- Holds a 20 kg battery down in an AGV's frame, and carries a small code reader that looks up through the deck.
- Datum: the frame's floor, on the battery's centre. The battery is 240 mm wide across the strap's run, and its top is at 190 mm.
- A 5 mm foam pad goes between strap and battery, and should be squeezed by about 1.5 mm.
- Two frame webs flank the battery, outer faces 260 mm apart, tops at 121 mm. Each has two M6 threads at 108 mm height, 25 mm either side of centre.
- Battery handles leave 140 mm free between them.
- The reader has two M4 screws, 62 mm apart across the carrier.
- If the carrier is tipped over, the strap may bear the whole battery.
- 200 a year, dry halls.

A tipped battery puts 196 N on the strap. Spread over a 260 mm span, that bends it with 6.4 N m. An 80 mm wide band of 2.28 mm sheet sees under 100 MPa, which DC01 bears, and it passes between the handles with 30 mm to spare on each side.

The band is laser cut and bent twice into a bridge, then zinc plated. Its legs go down outside the webs, so all four screws are reached from the sides with the battery in place. The top's underside stands 193.4 mm above the floor, which squeezes the 5 mm pad by 1.6.

Two 5.4 mm holes in the top take self-clinching M4 nuts for the reader, because sheet this thin holds too little thread.

The part in CadQuery (millimetres):

```python
"""Battery strap. The underside of its top at z = 0."""

import cadquery as cq

STRIP = 2.28
HEAVY = 7.94
CLEAR = {3: 3.4, 4: 4.5, 5: 5.5, 6: 6.6, 8: 9, 10: 11, 12: 13}
FLOOR_TOP = 35
WEB_X = 126
BATTERY = (240, 285, 190)
STRAP_W, STRAP_HOLES, STRAP_Z = 80, (-25, 25), 143
UNITS = {"Computer": (190, 120, 56), "Safety controller": (100, 70, 60), "Radio switch": (70, 90, 40), "Inertial unit": (36, 36, 20),
         "Speaker": (62, 62, 30), "Servo drive": (84, 130, 50), "Contactor": (44, 48, 58), "Converter": (84, 76, 38),
         "Fuse block": (160, 36, 40), "Brake resistor": (90, 36, 20), "Precharge unit": (44, 36, 30), "Release battery": (70, 96, 44),
         "Code reader": (50, 50, 42), "Scanner": (84, 92, 52), "Lidar": (56, 56, 44), "Branch fuses": (90, 40, 40), "Shorting relay": (44, 36, 30)}
CORNERS = [(1, -1), (-1, -1), (-1, 1), (1, 1)]


def grid_of(across, along, at=(0, 0)):
    return [(at[0] + sx * across / 2, at[1] + sy * along / 2) for sx, sy in CORNERS]


def unit_holes(name):
    """Screws in the two flanges of a bought unit."""
    w, d, _ = UNITS[name]
    return grid_of(w + 12, d - 16) if d > 60 else [(-w / 2 - 6, 0), (w / 2 + 6, 0)]


CLINCH_HOLE = 5.4  # M4 self-clinching nut
STRAP_PAD, PAD_SQUEEZE = 5, 1.6
STRAP_TOP = FLOOR_TOP + BATTERY[2] + STRAP_PAD - PAD_SQUEEZE

x, low = WEB_X + HEAVY / 2 + STRIP / 2, STRAP_Z - 12 - STRAP_TOP

# each inside radius is one thickness
inside = (
    cq.Workplane("XY", origin=(0, 0, low))
    .box(2 * x - STRIP, STRAP_W, -low, centered=(True, True, False))
    .edges("|Y and >Z")
    .fillet(STRIP)
)
strap = (
    cq.Workplane("XY", origin=(0, 0, low))
    .box(2 * x + STRIP, STRAP_W, STRIP - low, centered=(True, True, False))
    .edges("|Y and >Z")
    .fillet(2 * STRIP)
    .cut(inside)
)

top_holes = (
    cq.Workplane("XY")
    .pushPoints(unit_holes("Code reader"))
    .circle(CLINCH_HOLE / 2)
    .extrude(2 * STRIP, both=True)
)
side_holes = (
    cq.Workplane("YZ", origin=(0, 0, STRAP_Z - STRAP_TOP))
    .pushPoints([(y, 0) for y in STRAP_HOLES])
    .circle(CLEAR[6] / 2)
    .extrude(x + STRIP, both=True)
)

result = strap.cut(top_holes).cut(side_holes)
```
